This piece joins a leg joint's gear to the link that it swings. Heights run outward along the joint axis from the link's seat.

- Bearing: inner race, bore 70 mm, from 4 to 17 mm.
- Clamp ring: fills 0 to 4 mm, bore 40.2 mm; four M3 screws on a 56 mm circle, from 22.5°.
- Link: up to 8 mm thick below 0, centring bore 40 mm; eight M4 on 56 mm from 0°; two 4 m6 dowels at 67.5° and 247.5°, placed within 0.02 mm.
- Gear cup: seat at 11 mm, 63 mm across; eight M4 on 30 mm from 0°; four 3 mm dowels from 22.5°. A 20 mm spigot reaches down to 7 mm.
- Fixed parts: 85 mm bore around the gear end; ring gear from 21 mm, its screw heads from 19.35 mm, on a 79 mm circle.
- Loads: 52 N·m either way, 140 N·m at a stop, 53 N·m tilting.
- Gear grease stays inside.
- 200 a year.

Everything here is concentric, so the flange is turned from 7075-T6 bar. The pilot and the bearing seat are cut in one chucking, which keeps link and bearing on one axis.

The pilot is 39.98 mm across and stands 3 mm into the link. Behind the race a 76 mm collar gives a shoulder 3 mm wide. It is 2 mm thick and ends 0.35 mm short of the ring gear's screw heads. The cup sits in a 65 mm recess, which leaves a 2.5 mm wall under the bearing seat.

Each flange is faced to suit its own race. A race may be 0.08 mm under its nominal width of 13 mm: on a seat of 13 mm the clamp ring would land on the flange and leave such a race 0.08 mm of play. So the inner race is measured first, and the flange's face under the clamp ring is cut until the seat is 0.02 mm shorter. The ring then meets the race first, and the screws draw it down onto the flange. The program draws the seat for a race of full width, 12.98 mm long with the face at 4.02 mm; the thinnest race needs 12.90 mm and 4.10 mm. Flange and bearing stay together as a pair from then on.

At 4 kN each and a friction of 0.15, the eight cup screws grip 8 × 4,000 × 0.15 × 0.015 = 72 N·m. That covers 52 N·m, and the four dowels share the blow at a stop.

The middle stays solid and the cup's holes are blind, so grease cannot pass there. The link and clamp screws get 7 mm of through thread instead, and must seal in it.

The part in CadQuery (millimetres):

```python
"""Output flange."""

import math
import cadquery as cq

PITCH = {3: 0.5, 4: 0.7, 5: 0.8}
LEAD = 0.4  # lead-in chamfer
SLIP = 0.02  # off the diameter of a pilot
PRESS = 0.03
REAM = 0.2  # left on a diameter for the reamer
ROLLER_BORE = 70
ROLLER_W = 13
ROLLER_Z = 4
ROLLER_TOP = ROLLER_Z + ROLLER_W
RACE_NIP = 0.02  # each seat is faced this much short of its own measured race; drawn for one of full width
CLAMP_SCREWS = 4
CLAMP_TURN = 22.5
OUTPUT_PCD, OUTPUT_SCREWS = 56, 8
OUTPUT_DOWEL_TURN = 67.5
PILOT_D, PILOT_L = 40, 3
FLANGE_ROOM, FLANGE_COLLAR, FLANGE_COLLAR_T = 65, 76, 2
GEAR_Z = 11
FLEX_BORE = 20
FLEX_PCD = 30
FLEX_SCREWS = 8
FLEX_PIN_D = 3
FLEX_PINS = 4
FLEX_THREAD_L, FLEX_REAM_L, RUN_OUT = 9, 5.5, 2  # blind holes, so that the flange keeps the grease in
PLUG_Z = 7
DOWEL_D = 4
DOWEL_HOLE = DOWEL_D - PRESS  # undersize reamer


def turned(x, y, angle):
    """A point of the plane, turned about the origin."""
    c, s = math.cos(math.radians(angle)), math.sin(math.radians(angle))
    return x * c - y * s, x * s + y * c


def polar(pcd, count, start=0):
    return [turned(pcd / 2, 0, start + 360 * k / count) for k in range(count)]


FLEX_HOLES = polar(FLEX_PCD, FLEX_SCREWS)
FLEX_PIN_HOLES = polar(FLEX_PCD, FLEX_PINS, 180 / FLEX_SCREWS)
OUTPUT_HOLES, CLAMP_HOLES = polar(OUTPUT_PCD, OUTPUT_SCREWS), polar(OUTPUT_PCD, CLAMP_SCREWS, CLAMP_TURN)
OUTPUT_DOWELS = polar(OUTPUT_PCD, 2, OUTPUT_DOWEL_TURN)


def chamfered(points):
    """The corners of a turned section; (r, z, c) is a corner broken by c."""
    out = []
    for before, here, after in zip([points[-1], *points], points, [*points[1:], points[0]]):
        for other in (before, after) if len(here) == 3 else ():
            share = here[2] / math.dist(here[:2], other[:2])
            out.append((here[0] + (other[0] - here[0]) * share, here[1] + (other[1] - here[1]) * share))
        if len(here) == 2:
            out.append(here)
    return out


def drill(body, points, d, z0, z1):
    holes = cq.Workplane("XY", origin=(0, 0, z0)).pushPoints(points).circle(d / 2).extrude(z1 - z0)
    return body.cut(holes)


FLANGE_FACE, FLANGE_TOP = ROLLER_Z + RACE_NIP, ROLLER_TOP + FLANGE_COLLAR_T
FLANGE_OUT = [((PILOT_D - SLIP) / 2, -PILOT_L, LEAD), ((PILOT_D - SLIP) / 2, FLANGE_FACE), (ROLLER_BORE / 2, FLANGE_FACE, LEAD), (ROLLER_BORE / 2, ROLLER_TOP),
              (FLANGE_COLLAR / 2, ROLLER_TOP), (FLANGE_COLLAR / 2, FLANGE_TOP, LEAD)]
FLANGE_IN = [(0, -PILOT_L), (0, PLUG_Z - LEAD), (FLEX_BORE / 2, PLUG_Z - LEAD), (FLEX_BORE / 2, GEAR_Z, LEAD), (FLANGE_ROOM / 2, GEAR_Z), (FLANGE_ROOM / 2, FLANGE_TOP, LEAD)]

flange = cq.Workplane("XZ").polyline(chamfered(FLANGE_OUT + FLANGE_IN[::-1])).close().revolve(360, (0, 0, 0), (0, 1, 0))
for holes, d, core, depth in ((FLEX_HOLES, 4, 4 - PITCH[4], FLEX_THREAD_L), (FLEX_PIN_HOLES, FLEX_PIN_D, FLEX_PIN_D - REAM, FLEX_REAM_L)):
    flange = drill(flange, holes, d, GEAR_Z - depth, GEAR_Z)
    flange = drill(flange, holes, core, GEAR_Z - depth - RUN_OUT, GEAR_Z)
flange = drill(flange, OUTPUT_HOLES, 4, FLANGE_FACE, GEAR_Z)
flange = drill(flange, CLAMP_HOLES, 3, FLANGE_FACE, GEAR_Z)
flange = drill(flange, OUTPUT_DOWELS, DOWEL_HOLE, FLANGE_FACE, GEAR_Z)

result = flange
```
